The valve hangs under a carafe's stopper and moves 3.9 mm down to let drink out. Take its seat as datum: a flat ring facing down, 26 mm in bore. A ring gasket, with a slot 28.4 mm across at its floor for a 2 mm disc, is stretched over the valve's edge; it reaches in to 19 mm across above the disc and 23.4 mm below it. Its lip stands 3.5 mm above the disc and is pressed in by 0.5 mm when shut.

The valve is guided on the axis from 7 to 30.6 mm above the seat, in a bore that narrows from 5.8 to 5.3 mm. It passes a 5 × 1.8 mm O-ring at 31.8 mm, and is fitted from below. A clip of 3.7 mm bore, 2 mm thick, then snaps on from the side with its underside at 47 mm, where a spring lifts it with up to 13.4 N. A lever presses on the top, at 51 mm.

Drink is at 100 °C and pushes up with 20 N. 100,000 a year.

Head and rod are one PP moulding, so there is no joint between them to leak or work loose. The mould parts round the disc's edge, so the seam there runs along the gasket's slot and not across it. Slides form the knob, the groove and the rod's top, down to 37 mm above the seat when shut; the O-ring never reaches that far up the rod, and so seals where there is no seam.

The head is a disc 29 mm across and 2 mm thick, with its upper face 3 mm under the seat when shut; that bends the gasket's lip by the wanted 0.5 mm. A cone joins disc and rod. It is hollow from below, which keeps the wall even and avoids a sink mark.

The rod is drafted by 0.6 degrees to leave the mould. It thins upward and has its nominal 5 mm in the O-ring at half stroke. In the guide it has 0.1 mm of play all round when shut.

Near the top a groove 3.5 mm across takes the clip, and a 5 mm knob above it holds the clip down. The knob still passes the guide. The groove is the weakest section, 9.6 mm²; 20 N there gives about 2 MPa.

The model, in CadQuery:

```python
"""Valve, in its shut place. z points up, and z = 0 lies 36 mm above the seat."""

import cadquery as cq
from math import radians, tan

DRAFT = 0.6
SEAT_Z = -36
DECK_Z = -1
DECK_H = 2
ROD_D = 5
SEAL_W = 2.4
SEAL_Z = DECK_Z - DECK_H - SEAL_W / 2
HEAD_R, HEAD_H, HUB_R, GROOVE_D, KNOB_Z, STROKE = 14.5, 2, 8, 3.5, 15, 3.8
SPRING_FITTED = 12
RETAINER_H = 2
RETAINER_Z = DECK_Z + SPRING_FITTED
VALVE_GASKET = 3.5
VALVE_SQUEEZE = 0.5
HEAD_Z = SEAT_Z + VALVE_SQUEEZE - VALVE_GASKET


def profile(*corners):
    """A closed section in the XZ plane through corners (x, z) or (x, z, radius)."""
    points = [c[:2] for c in corners]
    section = cq.Sketch().polygon(points + points[:1])
    for x, z, radius in (c for c in corners if len(c) == 3):
        section.reset().vertices(cq.selectors.NearestToPointSelector((x, z, 0))).fillet(radius)
    return section.reset()


def rod_r(z):
    """Radius of the valve's drafted rod, which has its nominal size in the seal at half stroke."""
    return ROD_D / 2 + (SEAL_Z + STROKE / 2 - z) * tan(radians(DRAFT))


rod, waist, back, catch = ROD_D / 2, GROOVE_D / 2, HEAD_Z - HEAD_H, RETAINER_Z + RETAINER_H
section = profile(
    (0, HEAD_Z + 3.5), (1.2, HEAD_Z + 3.5), (HUB_R - 1.5, back, 1), (HEAD_R, back, 0.6), (HEAD_R, HEAD_Z, 0.6),
    (HUB_R, HEAD_Z, 1), (rod_r(HEAD_Z + 6), HEAD_Z + 6, 3), (rod_r(RETAINER_Z - 2), RETAINER_Z - 2), (waist, RETAINER_Z - 0.3),
    (waist, catch), (rod, catch, 0.15), (rod, KNOB_Z, 1.5), (0, KNOB_Z))
valve = cq.Workplane("XZ").placeSketch(section).revolve(360, (0, 0, 0), (0, 1, 0))

result = valve
```
